Four corners of a switchgear cell's rear frame need bracing, and one design should fit them all. That makes 2,400 a year.

In each corner the inner wall of an upright post meets the flat face of a horizontal tie at 90 degrees. Take that corner as the datum for distances along post and tie, and the cell's back plane for depth. Both faces are flat from 4 to 46 mm in front of the back plane. Along the lower tie's back edge an upstand, 2 mm thick and 40 high, fills the first 2 mm. A wall stands right behind the cell. Each brace is also to have a clearance hole for an M10 bolt, 35 mm from both post and tie.

While the housing is carried, a corner may have to pass 50 N·m between post and tie. Count on the brace for all of it. The room is indoors but unheated.

A plate set across the corner works as a short diagonal strut, which is far stiffer than the corner joint by itself. Two equal flanges, 26 mm high and 100 long, turn forward from it and lie on post and tie. Because both legs are alike, the piece fits every corner by turning it.

It is lasered from 2 mm galvanised DX51D, folded and tumbled. The inner corner is cut away over 35 mm on each leg, so the two bends never meet.

Each flange has two rivet holes, at 55 and 115 mm from the corner. The strut's line runs midway between them, 60 mm from the corner, so 50 N·m gives 50,000 / 60 = 830 N. The plate is 71 mm wide across that line. Less an 11 mm hole it has 119 mm², and sees 7 N/mm² of direct stress. The rivets sit 15 mm in front of it, which adds up to 830 × 15 = 12,450 N·mm of bending. Beside the hole the 2 mm plate has a modulus of 60 × 2² / 6 = 40 mm³, so it would see 310 N/mm² if the flanges gave no restraint. DX51D is only sure to reach 270 before it breaks. But the flanges lie flat on post and tie, and can't tip freely. When the strut pushes, its bends bear straight on them. When it pulls, each flange's free edge, 10 mm beyond the rivets, presses on the wall and holds the flange back. Square to the wall the pull is 830 / √2 = 590 N, which bends the flange at its rivets with 590 × 15 = 8,850 N·mm. Less two 5 mm holes the flange has a modulus of 90 × 2² / 6 = 60 mm³, and sees about 150 N/mm² even if the plate takes none of the bending. By this sum 2 mm sheet is enough. The bending is still to be tested.

The part in build123d (millimetres):

```python
"""Gusset. Post and tie meet at x = y = 0.

z = 0 is the back of the plate, 10 mm in front of the cell's back plane, and z runs forward.
"""

from itertools import pairwise
from build123d import *

T = 2
BEND_R = 2
EAR = BEND_R + T + 1  # from a flange's outer face to where the flat plate takes over, clear of the bend
RIVET_HOLE = 5
M10_HOLE = 11
RIGHT = (1, 0, 0)
BACK = (0, 1, 0)
UP = (0, 0, 1)
GUSSET = 135
GUSSET_CUT = 35
GUSSET_FLANGE = 26
GUSSET_RIVETS, GUSSET_RIVET_Z = (55, 115), 16


class Folded(BaseSketchObject):
    """Section of a folded sheet, t thick with inside radius r: the metal lies left of the path."""

    def __init__(self, *path, t=T, r=BEND_R):
        near = [Vector(p) for p in path]
        lefts = [Vector(UP).cross(b - a).normalized() for a, b in pairwise(near)]
        turns = list(zip(lefts[:1] + lefts, lefts + lefts[-1:]))
        far = [p + (a + b) * t / (1 + a.dot(b)) for p, (a, b) in zip(near, turns)]
        radii = [r + t if a.cross(b).Z > 0 else r for a, b in turns[1:-1]]
        face = Face(Wire.make_polygon(near + far[::-1]))
        for corner, radius in zip(near[1:-1] + far[1:-1], radii + [2 * r + t - other for other in radii]):
            face = face.fillet_2d(radius, [face.vertices().sort_by_distance(corner)[0]])
        super().__init__(face)


def facing(axis, points):
    return [Plane(p, z_dir=axis).location for p in points]


def holes(d, axis, points):
    """Round holes through the one wall that each point lies on."""
    with Locations(*facing(axis, points)):
        Cylinder(d / 2, 4 * T, mode=Mode.SUBTRACT)


with BuildPart() as gusset:
    with BuildSketch(Plane.YZ.offset(GUSSET_CUT)):
        Folded((0, GUSSET_FLANGE), (0, 0), (EAR, 0))
    extrude(amount=GUSSET - GUSSET_CUT)
    mirror(about=Plane((0, 0, 0), z_dir=(1, -1, 0)))
    with BuildSketch():
        Polygon((GUSSET_CUT, EAR), (GUSSET, EAR), (EAR, GUSSET), (EAR, GUSSET_CUT), align=None)
    extrude(amount=T)
    holes(M10_HOLE, UP, [(GUSSET_CUT, GUSSET_CUT)])
    holes(RIVET_HOLE, BACK, [(a, 0, GUSSET_RIVET_Z) for a in GUSSET_RIVETS])
    holes(RIVET_HOLE, RIGHT, [(0, a, GUSSET_RIVET_Z) for a in GUSSET_RIVETS])

result = gusset.part
```
